The push bar of a 240 kg wheeled station is held by two brackets on the cabinet's end panel. One of them falls beside the frame's front post, where there is only 2 mm sheet. This part carries that bracket's load to the post.

- Lies against the inside of the end panel, next to the post's side face and below the frame's top rail.
- The bracket's M8 screw passes through 23 mm from the post's face and 60 mm below the rail. It is put in from inside.
- Load: 300 N push or pull, square to the panel, acting 41 mm above the screw.
- 20 a year; painted with the cabinet.

The load sits 23 mm from the post and 41 mm above the screw, so the part is both bent and twisted. A piece of S235 flat bar, 40 x 6 and 100 mm long, takes both. It is welded along its long edge to the post, with its top end under the rail.

Bending is 300 x 23 = 6.9 N m on a 100 x 6 section, or 11.5 MPa. Twist is 300 x 41 = 12.3 N m, or about 10 MPa of shear. A 2 mm strip of the same size would see nine times as much.

The one Ø9 hole lies 3 mm off the bar's middle and 60 mm from its top. It is drilled after welding, so it lines up with the panel's hole. Sawing is the only other work.

CAD program (CadQuery, mm):

```python
"""Bar backing. The origin is the middle of its top end, under the rail; the post's face is at x = -20, and the end panel lies toward -y."""

import cadquery as cq

TOP = 1030
WORKTOP = 3
SEAM_X = -242
TUBE = 40
STRAP = (6, 40)
BACKING = 100
BAR_X = 73
BRACKET_SPAN = 544
BRACKET_Z = 927
CLEAR = {2: 2.2, 3: 3.4, 4: 4.5, 5: 5.5, 6: 6.6, 8: 9}

backing = (
    cq.Workplane("XY")
    .rect(STRAP[1], STRAP[0])
    .extrude(-BACKING)
    .faces("<Y")
    .workplane(origin=(0, 0, 0))
    .pushPoints([(BAR_X - BRACKET_SPAN / 2 - SEAM_X - (TUBE + STRAP[1]) / 2, BRACKET_Z - TOP + WORKTOP + TUBE)])
    .hole(CLEAR[8])
)

result = backing
```
